At the tail of a slat conveyor the chain turns round a free-running wheel. I need its fixed axle, 300 a year.

All sizes run from the chain's centre line. The wheel carries two 6004 bearings (20 x 42 x 12), whose outer faces lie at ±21 mm; between them its bore is 36 mm. On each side the axle passes a slot 21 mm wide in the side wall and ends in a take-up block. The block's pocket is 20 mm wide and runs from 70 to 86 mm out, where it has a floor. There the axle slides up to 35 mm lengthwise along the conveyor, pushed by an M8 screw that meets it 80 mm out.

If the wheel jams, the drive pulls it with 16 N m / 61.6 mm = 260 N. Expect wet wiping. Nothing but the axle keeps the wheel on the centre line.

The axle has to place two bearings and slide in two pockets, and each job wants its own diameter. I turn it from 25 mm bar in 304, because it gets wet.

A 24 mm middle gives shoulders at ±9 mm, against which the inner rings seat. The seats beside it are ground to 20.01 mm, so the bearings press on and stay without rings or collars. A small centre hole in each end lets both seats be ground true to each other.

Outside the seats the axle drops to 19.9 mm. The bearings then slip over the long ends and only press home over the last stretch, and the same ends slide in the 20 mm pockets. At 171 mm overall there is 0.5 mm to each pocket's floor, so the blocks keep the wheel in line.

Each screw takes 130 N, 65 mm from the bearing's middle. On a 20 mm section that is 130 · 65 / 785 = 11 MPa.

The part in CadQuery (millimetres):

```python
"""Idler axle."""

import cadquery as cq

FRAME_Y = 70  # outer faces of the side plates
HINGE_W = 42
JOURNAL_D = 20
BEARING_W = 12
IDLER_SEAT_D = JOURNAL_D + 0.01  # k6
TAKE_UP_POCKET = 16


def turn(*corners):
    """Revolves an outline of (diameter, z) corners about z."""
    return (
        cq.Workplane("XZ")
        .polyline([(d / 2, z) for d, z in corners])
        .close()
        .revolve(360, (0, 0, 0), (0, 1, 0))
    )


end, shoulder, seat = FRAME_Y + TAKE_UP_POCKET - 0.5, HINGE_W / 2 - BEARING_W, HINGE_W / 2 + 1
half = [
    (24, shoulder),
    (IDLER_SEAT_D, shoulder),
    (IDLER_SEAT_D, seat),
    (JOURNAL_D - 0.1, seat + 1),
    (JOURNAL_D - 0.1, end - 1),
    (JOURNAL_D - 2, end),
    (3, end),
    (0, end - 2.6),
]  # shaft seat 6004, centre hole
axle = turn(*half, *[(d, -z) for d, z in reversed(half)])

result = axle
```
